At one end of a horizontal slide on a palletizing robot, an inductive sensor (M12 × 1, 60 mm long, 45 g) looks up at a passing guide block and needs something to hold it. Measured from the outer face and the top edge of the 15 mm steel web under the rail, the sensor's upright axis lies 20.5 mm out and its face 30.5 mm up; a rail bar on the web overhangs by 11.5 mm, so the holder must stay below the top edge. The sensor is set to a 2 mm gap and locked with a nut 17 mm across flats, in a dusty hall, and 120 holders are needed a year.

The holder carries 45 g, so the sensor's thread and nut set its size, not strength. I cut it from 6 mm S235 plate, which welds straight to the steel web and gives the M12 × 1 thread six turns.

It is 22 mm wide and ends in an 11 mm radius about the hole. That leaves 5 mm of metal round the thread, and the lock nut, 19.6 mm across its corners, seats fully. The straight end lies 20.5 mm from the hole's centre, so butting it against the web puts the sensor at its distance. There its body passes the rail bar's edge with 20.5 − 6 − 11.5 = 3 mm to spare.

The thread sets the height, so the weld needs no exact level. A bent bracket with screws would add two tapped holes in the web and gain nothing.

The part in build123d (millimetres):

```python
"""Sensor tab. The origin is the hole's centre on the underside, z points up; the web's outer face lies at y = -20.5, its top edge at z = 14."""

import math
from build123d import *

HIGH = (Align.CENTER, Align.CENTER, Align.MAX)
WEB_T = 15
REACH_RAIL_Y = 130
BED_HALF = REACH_RAIL_Y - WEB_T / 2
SENSOR_Y = REACH_RAIL_Y + 28
TAB_W = 22
TAB_T = 6


def holes(points, d, depth, face=0):
    """Holes that go down from a face: a height, or a place whose z points out of the metal."""
    face = Pos(0, 0, face) if isinstance(face, (int, float)) else face
    with Locations(*[face * Pos(*p) for p in points]):
        Cylinder(d / 2, depth, align=HIGH, mode=Mode.SUBTRACT)


def outline(*nodes):
    """A face within straight lines and arcs, anticlockwise: (x, y) is a corner, (x, y, r) a lobe about that point, with r < 0 a hollow."""
    nodes = [(Vector(n[0], n[1]), n[2] if len(n) > 2 else 0) for n in nodes]
    runs = []
    for (p, r), (q, s) in zip(nodes, nodes[1:] + nodes[:1]):
        out = (q - p).normalized().rotate(Axis.Z, -math.degrees(math.acos((r - s) / (q - p).length)))
        runs.append((p + out * r, q + out * s))
    with BuildSketch() as face:
        with BuildLine():
            for (start, end), (following, _) in zip(runs, runs[1:] + runs[:1]):
                Line(start, end)
                if (following - end).length > 1e-6:
                    TangentArc(end, following, tangent=end - start)
        make_face()
    return face.sketch


with BuildPart() as tab:
    extrude(outline((-TAB_W / 2, BED_HALF + WEB_T - SENSOR_Y), (TAB_W / 2, BED_HALF + WEB_T - SENSOR_Y), (0, 0, TAB_W / 2)), amount=TAB_T)
    holes([(0, 0)], 12, TAB_T, TAB_T)

result = tab.part
```
